One end of a cast camera head needs a cover that also carries the floating end of its tilt shaft. The datum is the shaft's axis and the cover's gasket face. Sideways measures and angles are as seen from outside, with plus to the right. The casting's outline is an 84 mm radius above a box 140 mm wide, down to 104 mm below the axis. It has M4 threads at 77.5 mm radius at −10, 55, 125 and 190°, and at ±60 mm, 99.75 mm down, with 4 mm dowels at +48 and −42 mm on that line. The 25 x 42 x 9 bearing starts 7 mm inside the face, slides axially and is pushed by a 1 mm wave spring; a 25 x 35 x 5 seal lies outside. A circuit board of 116 x 60 mm, centred 59 mm down, has its screw holes 4 mm from its edges; it stands 8 mm off the face and sheds 4 W through two gap pads of 20 x 20 mm. Two limit switches, 7 mm thick, are each held by an M3 screw at 49 mm radius, at 19 and 161°. A finger on the shaft, 12 mm wide and from 8.5 to 16.5 mm inside, swings over the top and must meet stops centred at 8 and 172°, with 300 N at 31 mm radius; its middle then stands at 25 or 155°. Turning parts pass 9.5 mm outside the face. Outdoors; 100 a year.

Bearing, seal, dowels and stops must agree in position, so this is one milled piece of 6061. A bent sheet could not hold the seat.

The plate is 8 mm thick, 1.5 mm inside the room that the turning parts leave. Bearing, spring and seal need 15 mm, so a boss, 52 mm across and 7 mm high, reaches inward. The seat is 42.02 mm, which lets the outer ring slide; the seal's bore is 35 mm, and the step between them backs the spring.

The stops are 6 mm pins pressed into reamed through holes. They reach 12 mm inside and so meet the finger about 10 mm from the face; with 300 N there, the hole's wall sees some 73 MPa, which 6061-T6 bears.

The inner face stays flat below the boss, so the board stands on short spacers in blind M3 threads and passes its heat through the gap pads into the metal. Blind threads also keep the outside closed to rain. Six countersunk M4 holes hold the plate. The lower two are centred 4.25 mm from the lower edge, where a full countersink, 8.96 mm across, would break through the chamfer, 0.3 mm deep. These two are therefore sunk only 7 mm across, which leaves 0.35 mm of flat beside the chamfer; their heads stand 1 mm proud, within the 1.5 mm to spare.

The model, in CadQuery:

```python
"""Board end plate."""

import itertools
import math
import cadquery as cq

PITCH = {3: 0.5}
CORE = {3: 2.5}
CLEAR = {4: 4.5}
SINK = 2.24  # ISO 10642 head, in diameters
B6905 = (25, 42, 9)
POINT = math.tan(math.radians(31))  # length of a 118 degree drill's point, in radii


def both(size):
    return (size, -size)


def polar(radius, angle):
    return (radius * math.cos(math.radians(angle)), radius * math.sin(math.radians(angle)))


def grid(*sizes):
    return list(itertools.product(*(s if isinstance(s, (tuple, list)) else (s,) for s in sizes)))


TILT_RISE = 164
BOARD_EDGE = 4
HEAD_LOW = 60
BARREL_R = 84
BOX_Y = 70
HEAD_FLOOR = 8.5
HEAD_BLEND = 8
HEAD_EDGE = 3
HEAD_BASE = HEAD_LOW - TILT_RISE
END_T = 8
END_CHAMFER = 0.4
RIB_SPOTS = [polar(BARREL_R - 6.5, a) for a in (-10, 55, 125, 190)]
FLOOR_MID = HEAD_BASE + HEAD_FLOOR / 2
LOW_SPOTS = grid(both(60), FLOOR_MID)
LOW_SINK = 7  # sunk less, to stay clear of the lower edge's chamfer; the heads stand 1 proud
DOWEL_SPOTS = grid((48, -42), FLOOR_MID)
DOWEL_D = 4.05
END_BOSS_D, END_BOSS_H, TILT_SEAL = 52, 7, (25, 35, 5)
FLOAT_BORE, WAVE_SPRING = B6905[1] + 0.02, (36, 41.5, 1)  # the bearing at the board's end slides in its seat, on a wave spring
LIMIT_ANGLES = (19, 161)
LIMIT_SCREW_R = 49
STOP_ANGLES = (8, 172)
STOP_R = 31
STOP_D = 6
HEAD_BOARD_L, HEAD_BOARD_W, HEAD_BOARD_Y = 116, 60, -59
BOARD_SPOTS = [
    (x, HEAD_BOARD_Y + y)
    for x, y in grid(both(HEAD_BOARD_L / 2 - BOARD_EDGE), both(HEAD_BOARD_W / 2 - BOARD_EDGE))
]
LIMIT_SPOTS = [polar(LIMIT_SCREW_R, a) for a in LIMIT_ANGLES]
STOP_SPOTS = [polar(STOP_R, a) for a in STOP_ANGLES]


def turned(corners):
    """A section (radius, z), revolved about z."""
    return cq.Workplane("XZ").polyline(corners).close().revolve(360, (0, 0), (0, 1))


def blind_holes(points, d, depth, drill, drilled):
    """Holes up from z = 0, finished to depth and drilled deeper, with the drill's point."""
    shape = turned([
        (0, 0),
        (d / 2, 0),
        (d / 2, depth),
        (drill / 2, depth),
        (drill / 2, drilled),
        (0, drilled + POINT * drill / 2),
    ]).val()
    return cq.Workplane("XY").pushPoints(points).eachpoint(lambda loc: shape.moved(loc))


# The head's outline: a barrel on a box.
neck_y = -math.sqrt(BARREL_R**2 - BOX_Y**2)
plate = (
    cq.Workplane("XY")
    .moveTo(-BOX_Y, HEAD_BASE)
    .lineTo(BOX_Y, HEAD_BASE)
    .lineTo(BOX_Y, neck_y)
    .threePointArc((0, BARREL_R), (-BOX_Y, neck_y))
    .close()
    .extrude(END_T)
)
plate = plate.edges("|Z").edges(">Y").fillet(HEAD_BLEND)
plate = plate.edges("|Z").edges("<Y").fillet(HEAD_EDGE)
plate = plate.faces(">Z").edges().chamfer(END_CHAMFER)

# Boss, with the bearing's seat and the seal's bore
plate = plate.union(cq.Workplane("XY").circle(END_BOSS_D / 2).extrude(-END_BOSS_H))
seat_r, seal_r = FLOAT_BORE / 2, TILT_SEAL[1] / 2
seat_top = B6905[2] + WAVE_SPRING[2] - END_BOSS_H
plate = plate.cut(turned([
    (0, -END_BOSS_H),
    (seat_r + END_CHAMFER, -END_BOSS_H),
    (seat_r, -END_BOSS_H + END_CHAMFER),
    (seat_r, seat_top),
    (seal_r, seat_top),
    (seal_r, END_T - END_CHAMFER),
    (seal_r + END_CHAMFER, END_T),
    (0, END_T),
]))

# Through holes
plate = (
    plate.copyWorkplane(cq.Workplane("XY", origin=(0, 0, END_T)))
    .pushPoints(RIB_SPOTS)
    .cskHole(CLEAR[4], round(SINK * 4, 2), 90)
    .pushPoints(LOW_SPOTS)
    .cskHole(CLEAR[4], LOW_SINK, 90)
    .pushPoints(STOP_SPOTS)
    .hole(STOP_D - 0.02)
)

# Reamed dowel holes and M3 taps, from below
plate = plate.cut(blind_holes(DOWEL_SPOTS, DOWEL_D, 5, round(DOWEL_D - 0.2, 1), 5 + 0.7))
plate = plate.cut(blind_holes(BOARD_SPOTS + LIMIT_SPOTS, 3, 5, CORE[3], 5 + 2 * PITCH[3]))

result = plate
```
